The upper shell of a round robot vacuum, 200,000 a year. It is the face that buyers see. Positions are from the robot's centre (x to the rear, y to the right) and the floor (z), in mm.

- Seven screws come up through towers with tops at z 68: (-112.5, ±68.5), (28, ±74), (38, ±143), (72, 104). They end at z 74.
- A scanner turret 71.4 across stands at (-60, 0). Its three feet, tops at z 72, lie on a radius of 42.
- Two keys fill 15 × 37 at x -115.5.
- A drawer 219 wide, with its top at z 71, leaves at the rear. Its latch hook ends at x 154.2.
- A loose roof over the drawer, top at z 73.7, must be held down.
- The front bumper's flange has an inner radius of 143, lies at z 77.5 to 80, and moves back 4.
- The fan blows out to the left through 33 × 14, around x 63.
- The keys' circuit board, top at z 71, is screwed to the cover from below at (-115.5, ±23.5).
- Two spring pins, 3 across, are pressed in from below at (146.5, ±29), up to z 77.2. Their solder tails point forward.
- Two infrared receivers, 7 wide, look to the rear from (151.4, ±17), with their lenses at z 73.2.
- The roller deck swings up with its gearbox, which must stop at z 71.4 around (-19, -86).
- Behind the bumper the cover meets a chassis wall of radius 146 at z 37. On that wall's line stand sensors at 0° and 55.5° to the right of straight ahead (tops at z 60), switches at ±19° (z 44.5) and springs at ±29° (z 39.5), which need gaps in the cover.
- Lifting the robot puts 30 N on the cover.

The cover is large, visible and made in volume, so it is injection moulded in ABS, with the cavity on the show side. The skirt at the rear is 2.5 mm thick and the deck 3 mm.

At the front the deck ends at a radius of 138.5 mm, and a ledge at z 77.2 runs on under the bumper's flange. That leaves 4.5 mm for its 4 mm of travel.

The bosses reach down to the towers at z 68, so each screw holds in 6 mm of plastic; 30 N over seven screws is little. Ribs 1.4 mm thick stiffen the deck and end at z 73.7, where they hold the loose roof down without screws. A block 0.1 mm behind the latch hook is the drawer's catch. It runs up into the deck, to z 77: if its top stopped at z 75, the rounded inner corner of deck and skirt would leave a gap above it 0.7 mm deep and 1 mm high, from which the core couldn't be drawn.

Sixteen exhaust slots, 1.9 mm high, give about 740 mm² against the fan's 33 × 14 = 460 mm². All run straight sideways, so a single slide forms them.

The part in build123d (millimetres):

```python
"""Top cover."""

import math
from functools import cache
from build123d import *

LEFT, RIGHT = -1, 1
SIDES = (LEFT, RIGHT)


def polar(r, angle, at=(0, 0)):
    return (at[0] + r * math.cos(math.radians(angle)), at[1] + r * math.sin(math.radians(angle)))


def ahead(r, bearing):
    """A point on the floor plan, so many degrees to the right of straight ahead."""
    return polar(r, 180 - bearing)


def both(*points):
    """Each point on the left and on the right."""
    return [(x, side * y) for x, y in points for side in SIDES]


PLATE = 3
SHELL = 2.5
RIB = 1.4
DRAFT, DEEP_DRAFT, SEAT_DRAFT = 1.0, 0.6, 0.5
SCREW = dict(boss=5.2, pilot=2.05, clear=2.9)  # thread-forming 2.6
SMALL = dict(boss=4.4, pilot=1.75, clear=2.5)  # thread-forming 2.2
LEAD_IN = 0.3
HULL_R, HULL_TOP = 146.5, 37  # the wall behind the bumper, and its seam
DECK_Z, DECK_R = 79.5, 138.5
CEILING_Z, LEDGE_Z = DECK_Z - PLATE, 77.2
SKIRT_X, SKIRT_Z, SKIRT_R, SKIRT_TOP_R, EDGE_R, SKIRT_EDGE_R = 30, 21.5, 159, 157.5, 4.5, 2
TOWERS = both((-112.5, 68.5), (28, 74), (38, 143)) + [(72, 104)]
TOWER_Z = 68
VENT_COLUMNS = ((44.5, 70.5), (74, 97.5))
VENT_Z, VENT_PITCH, VENT_H, VENT_ROWS = 34.5, 4.6, 1.9, 8
PORTAL_Y, PORTAL_Z = 110, 71.5  # the bin's opening
KEYS_X = -115.5
KEYS_L = 15
KEYS_W = 37
KEY_BOARD_Z, KEY_SCREWS = 69.4, both((KEYS_X, 23.5))
PCB_T = 1.6
SIDE_WINDOW = dict(bearing=55.5, seen_from=90, root=114, box=(76.8, 100, 35, 67.5), r=4)
LEAF_BEARING = 29
SWITCH_BEARING = 19
REAR_EYE_X, REAR_EYE_Y, REAR_EYE_Z, REAR_EYE_BOX = 151.4, 17, 73.2, (-5.4, 0, -3.5, 3.5)  # two receivers steer it backward onto the dock
ROLLER_CASE_Y = -76.6
SCANNER_X = -60
CAP_R = 33.3
SCANNER_EARS = [polar(42, a) for a in (0, 120, 240)]
CAP_FOOT_Z = 70
BIN_TOP = 71
LATCH_BACK = 154.2
LATCH_PLAY = 0.1
CONTACT_STUDS = both((146.5, 29))
SPRING_PIN_L = 6.2
ROOF_Z = 71.3
ROOF_T = 2.4


def oblong(x0, x1, y0, y1, r=0):
    return outline([(x0, y0), (x1, y0), (x1, y1), (x0, y1)], r)


def outline(points, r=0):
    """A polygon, with one corner radius or one for each corner."""
    with BuildSketch() as sketch:
        turning = sum(a[0] * b[1] - a[1] * b[0] for a, b in zip(points, [*points[1:], points[0]]))
        Polygon(*(points if turning > 0 else points[::-1]), align=None)
        radii = r if isinstance(r, tuple) else (r,) * len(points)
        for radius in sorted(set(radii) - {0}):
            fillet([sketch.vertices().sort_by_distance((*p, 0))[0] for p, q in zip(points, radii) if q == radius], radius)
    return sketch.face()


def disc(d, at=(0, 0)):
    return Face(Wire.make_circle(d / 2, Plane((*at, 0))))


def hull(*circles):
    """A band drawn tight round circles (centre, radius), listed anticlockwise."""
    pairs = list(zip(circles, [*circles[1:], circles[0]]))
    normals = [math.degrees(math.atan2(b[1] - a[1], b[0] - a[0]) - math.acos((p - q) / math.dist(a, b))) for (a, p), (b, q) in pairs]
    edges = []
    for k, ((a, p), (b, q)) in enumerate(pairs):
        start, sweep = normals[k - 1], (normals[k] - normals[k - 1]) % 360
        edges.append(Edge.make_three_point_arc(*(polar(p, start + sweep * t, a) for t in (0, 0.5, 1))))
        edges.append(Edge.make_line(polar(p, normals[k], a), polar(q, normals[k], b)))
    return Face(Wire(edges))


def slot(a, b, width):
    return hull((a, width / 2), (b, width / 2))


ACROSS = Plane.XZ  # sketch in x and z; heights run toward -y


def facing(bearing):
    """A sketch plane (across, up) whose heights run outward at that bearing."""
    return Plane((0, 0, 0), x_dir=polar(1, 270 - bearing), z_dir=ahead(1, bearing))


def prism(sketch, z0, z1, draft=DRAFT, plane=Plane.XY):
    """The sketch at z0, extruded to z1 and narrowing by its draft."""
    rise = Vector(0, 0, abs(z1 - z0))
    solid = Solid.extrude_taper(sketch, rise, draft) if draft else Solid.extrude(sketch, rise)
    return solid.mirror(Plane.XY).moved(plane.location * Pos(0, 0, z0)) if z1 < z0 else solid.moved(plane.location * Pos(0, 0, z0))


def spun(profile, at=(0, 0), r=0):
    """A profile (radius, height) revolved about an upright axis."""
    return Solid.revolve(Plane.XZ * outline(profile, r), 360, Axis.Z).moved(Pos(*at))


def pad(sketches, z0, z1, draft=DRAFT, plane=Plane.XY, mode=Mode.ADD):
    add([prism(s, z0, z1, draft, plane) for s in (sketches if isinstance(sketches, list) else [sketches])], mode=mode)


def pocket(sketches, z0, z1, draft=DRAFT, plane=Plane.XY):
    pad(sketches, z0, z1, draft, plane, Mode.SUBTRACT)


def turn(profile, points=((0, 0),), r=0, mode=Mode.ADD):
    add([spun(profile, at, r) for at in points], mode=mode)


def holes(points, d, z0, z1, plane=Plane.XY):
    pocket([disc(d, at) for at in points], z0, z1, 0, plane)


def bores(points, d, mouth, end, draft=0):
    """Holes with a lead-in at the mouth."""
    way, less = math.copysign(LEAD_IN, end - mouth), abs(end - mouth) * math.tan(math.radians(draft))
    turn([(0, mouth), (d / 2 + LEAD_IN, mouth), (d / 2, mouth + way), (d / 2 - less, end), (0, end)], points, mode=Mode.SUBTRACT)


def posts(points, d, root, top):
    """Round posts, d across at the top."""
    turn([(0, root), (d / 2 + abs(top - root) * math.tan(math.radians(DEEP_DRAFT)), root), (d / 2, top), (0, top)], points)


def bosses(points, root, top, size=SCREW, end=None):
    """Screw bosses, cored down to the wall or as far as a core pin goes."""
    posts(points, size["boss"], root, top)
    bores(points, size["pilot"], top, end or top + math.copysign(min(abs(root - top), 9 * size["pilot"]), root - top), SEAT_DRAFT)


def grown(box, by):
    return (box[0] - by, box[1] + by, box[2] - by, box[3] + by)


def moved(points, by):
    return [(x + by[0], y + by[1]) for x, y in points]


def cover_form(inset=0):
    """The cover's outside, or the room that far inside it."""
    low, step = (SKIRT_Z - 5, 0.4) if inset else (SKIRT_Z, 0)
    lean, top = (SKIRT_R - SKIRT_TOP_R) / (DECK_Z - SKIRT_Z), DECK_Z - inset * PLATE / SHELL
    rear = spun([(0, low), (SKIRT_R + lean * (SKIRT_Z - low) - inset, low), (SKIRT_TOP_R - inset, top), (0, top)], r=(0, 0, EDGE_R - inset, 0))
    foot = [(0, low), (HULL_R + 0.7, low), (HULL_R + step, HULL_TOP)] if inset else [(0, HULL_TOP - 1)]
    thin = inset * 0.8
    front = [(HULL_R - 0.1 - thin, HULL_TOP if inset else HULL_TOP - 1), (HULL_R - 0.6 - thin, LEDGE_Z - inset), (DECK_R - inset, LEDGE_Z - inset), (DECK_R - 0.1 - inset, top), (0, top)]
    rear &= prism(oblong(SKIRT_X - 0.1 + inset, 200, -200, 200), 10, 90, DEEP_DRAFT)
    if not inset:
        rear = rear.fillet(SKIRT_EDGE_R, rear.faces().sort_by(Axis.X)[0].edges().sort_by(Axis.Z)[1:])
    return rear + spun(foot + front)


def cover_notches():
    """The bin's opening with the two rear receivers' notches, and the gaps in the front skirt for sensors, switches and springs."""
    def gate(bearing, half, top, r, r0, r1):
        lean = (top - 10) * math.tan(math.radians(DEEP_DRAFT))
        return prism(outline([(-half - lean, 10), (half + lean, 10), (half, top), (-half, top)], (0, 0, r, r)), r0, r1, 0, facing(bearing))
    small = [(0, 16, 62), (SIDE_WINDOW["bearing"], 8, 62), *((side * SWITCH_BEARING, 11, 46) for side in SIDES), *((side * LEAF_BEARING, 5, 41) for side in SIDES)]
    eyes = [gate(180, 2.5, REAR_EYE_Z + 1.2, 1, REAR_EYE_X + 0.3, 175).moved(Pos(0, side * REAR_EYE_Y)) for side in SIDES]
    return [gate(180, PORTAL_Y, PORTAL_Z, 3, 106, 175) + eyes, *(gate(*g, 1.5, 141, 149) for g in small)]


def vent_slots():
    rows = [VENT_Z + k * VENT_PITCH for k in range(VENT_ROWS)]
    return [prism(slot((a + VENT_H / 2, z), (b - VENT_H / 2, z), VENT_H), 112, 165, 0, ACROSS) for a, b in VENT_COLUMNS for z in rows]


def keys_plan(by):
    return oblong(*grown((KEYS_X - KEYS_L / 2, KEYS_X + KEYS_L / 2, -KEYS_W / 2, KEYS_W / 2), by), max(3 + by, 1))


@cache
def make_top_cover():
    root = CEILING_Z + 0.5
    with BuildPart() as cover:
        add(cover_form())
        add(cover_form(SHELL), mode=Mode.SUBTRACT)
        add(cover_notches() + vent_slots(), mode=Mode.SUBTRACT)
        holes([(SCANNER_X, 0)], 2 * CAP_R + 5.4, 70, 90)
        pocket(keys_plan(0), 70, 90, 0)
        # Ribs, the bin's catch and the stop of the roller deck
        ribs = [oblong(x0, x1, y - RIB / 2, y + RIB / 2) for x0, x1, y in ((6, 148, 0), *((x0, x1, side * y) for x0, x1, y in ((6, 146, 44), (36, 132, 80), (44, 108, 110)) for side in SIDES))]
        ribs += [oblong(x - RIB / 2, x + RIB / 2, *sorted((side * 44, side * y))) for x, y in ((48, 146), (84, 128), (116, 100)) for side in SIDES]
        ribs += [oblong(x - RIB / 2, x + RIB / 2, *sorted((side * y0, side * y1))) for x, y0, y1 in ((-94, 44, 94), (-72, 46, 112)) for side in SIDES]
        pad(ribs, root, ROOF_Z + ROOF_T)
        pad(oblong(LATCH_BACK + LATCH_PLAY, SKIRT_TOP_R - 1.2, -10, 10), root, PORTAL_Z, 0)  # up into the deck, so that no gap is left under the rounded corner
        pad(oblong(-30, -8, ROLLER_CASE_Y - 10.2, ROLLER_CASE_Y - 10.2 + RIB), root, 71.4)
        bosses(TOWERS, LEDGE_Z - 2 + 2.3, TOWER_Z, end=CEILING_Z - 1)
        bosses(moved(SCANNER_EARS, (SCANNER_X, 0)), root, CAP_FOOT_Z + 2, end=DECK_Z - 1.7)
        bosses(KEY_SCREWS, root, KEY_BOARD_Z + PCB_T, SMALL)
        # Posts for the spring pins, each slit for its solder tail, and ribs that place the rear receivers
        posts(CONTACT_STUDS, 6.4, root, 73)
        bores(CONTACT_STUDS, 3, 73, BIN_TOP + SPRING_PIN_L)
        pocket([oblong(x - 5, x, y - 0.7, y + 0.7) for x, y in CONTACT_STUDS], 73, CEILING_Z)
        x0, x1, _, half = REAR_EYE_BOX
        pad([oblong(REAR_EYE_X + x0, REAR_EYE_X + x1 - 1, *sorted((side * REAR_EYE_Y + way * (half + 0.1), side * REAR_EYE_Y + way * (half + 0.1 + RIB)))) for side in SIDES for way in SIDES], root, ROOF_Z + ROOF_T)
    return cover.part


result = make_top_cover()
```
